A mobile robot's chassis needs a wall along each side, joining its floor to the deck above. Heights are from the ground, lengths from the wheel axle.

- Stands on the floor plate at 33; outer face 238 from the robot's middle.
- Carries a load plate at 156, held by M6 screws 205 from the middle, at ±65 and ±190. About 75 kg rests on each wall.
- Rests on castor plates at 108 high, from 221 to 350 at both ends. Castors swing below them.
- A bulkhead crosses between the walls at both ends, from 215 to 221, and stands from 33 to 156 high.
- An 80 mm gearbox passes through. Its axis is 85 high, sinks 11.5, and at its highest stands at 95.2, 2 mm aft.
- An M12 pivot screw passes through at 64 high, 131 behind the axle, and loads the wall with 0.6 kN.
- 240 a year, left and right; one part number is wanted.

The wall is laser-cut from 6 mm S235 with one bend. Its top folds inward to a lip that reaches 192 mm from the middle; this gives the load plate a seat and its M6 screws a thread one diameter deep, and stiffens the edge.

The gearbox passes through a notch open at the bottom, 96 mm wide with a round top at 138 mm. With the gearbox at its highest, the centres are 5.6 mm apart, so 48 - 40 - 5.6 = 2.4 mm stays free. But the notch's top lies only 12 mm below the lip's underside, and pressing the bend would pull it out of shape: two thicknesses and the 8 mm bend radius, 20 mm, are needed. So in the blank the notch stops at 150 - 20 = 130 mm, and the last 8 mm, a segment 53 mm wide, is milled out from the wall's outer face after bending. The program shows the finished notch.

Beyond the lip each end narrows to a gusset from 108 to 138 mm, which sits on the castor plate and leaves the castor room to swing.

There are two pivot holes, one at each side of the axle. Turned end for end, the same wall then serves left and right. The hole in use is drilled to 12.2 mm after welding, so that it lines up with the pin's outer support. Cut at 12.2 mm in the blank, it would leave the drill nothing to correct. So the blank has both at 10 mm, and the program shows them at the drilled size, as either may be the one in use. Guided by a bush in that support, the drill doesn't follow the smaller hole, and can shift it by up to 1.1 mm. At 0.6 kN it bears 600 / (12 x 6) = 8 MPa.

The part in CadQuery (millimetres):

```python
"""Side wall."""

import cadquery as cq

GROUND, FLOOR_T = 25, 8  # ground clearance; plate
FLOOR_Z = GROUND + FLOOR_T
WALL_X, WALL_T, WALL_TOP, WALL_END, WALL_LIP = 238, 6, 156, 350, 192
WALL_R = 14  # outer radius of the bend
BAY, GUSSET = 215, 30  # half length of the bay between the bulkheads; height of the walls beyond them
CASTOR_H = 100  # castor's total height, ground to the top of its own plate
SHELF_Z = CASTOR_H + FLOOR_T
LOAD_SCREWS = [(sx * 205, y) for sx in (1, -1) for y in (-190, -65, 65, 190)]
WHEEL_D = 170
AXLE_Z = WHEEL_D / 2
PIVOT = 131
PIVOT_Z = 64
GEARBOX_D = 80

wall = (
    cq.Workplane("XZ")
    .moveTo(WALL_X, FLOOR_Z)
    .lineTo(WALL_X, WALL_TOP - WALL_R)
    .tangentArcPoint((WALL_X - WALL_R, WALL_TOP), relative=False)
    .lineTo(WALL_LIP, WALL_TOP)
    .lineTo(WALL_LIP, WALL_TOP - WALL_T)
    .lineTo(WALL_X - WALL_R, WALL_TOP - WALL_T)
    .tangentArcPoint((WALL_X - WALL_T, WALL_TOP - WALL_R), relative=False)
    .lineTo(WALL_X - WALL_T, FLOOR_Z)
    .close()
    .extrude(WALL_END, both=True)
)

# each end is a gusset on a castor plate; the castor swings under it
ends = (
    cq.Workplane("YZ")
    .pushPoints([(s * (BAY + WALL_T + 100), SHELF_Z - 50) for s in (1, -1)])
    .rect(200, 100)
    .pushPoints([(s * (BAY + 99.5), SHELF_Z + GUSSET + 50) for s in (1, -1)])
    .rect(200, 100)
    .extrude(WALL_X + 1)
)

# the gearbox swings in this notch; in the blank it stops at 130 high, and the rest is milled after bending
notch = (
    cq.Workplane("YZ")
    .center(0, AXLE_Z - 45)
    .slot2D(100 + GEARBOX_D + 16, GEARBOX_D + 16, 90)
    .extrude(WALL_X + 1)
)

# one for each hand; 10 in the blank, and the one in use is drilled to this size after welding
pivots = (
    cq.Workplane("YZ")
    .pushPoints([(PIVOT, PIVOT_Z), (-PIVOT, PIVOT_Z)])
    .circle(12.2 / 2)
    .extrude(WALL_X + 1)
)

screws = (
    cq.Workplane("XY", origin=(0, 0, WALL_TOP))
    .pushPoints([(x, y) for x, y in LOAD_SCREWS if x > 0])
    .circle(6 / 2)
    .extrude(-WALL_T)
)

result = wall.cut(ends).cut(notch).cut(pivots).cut(screws)
```
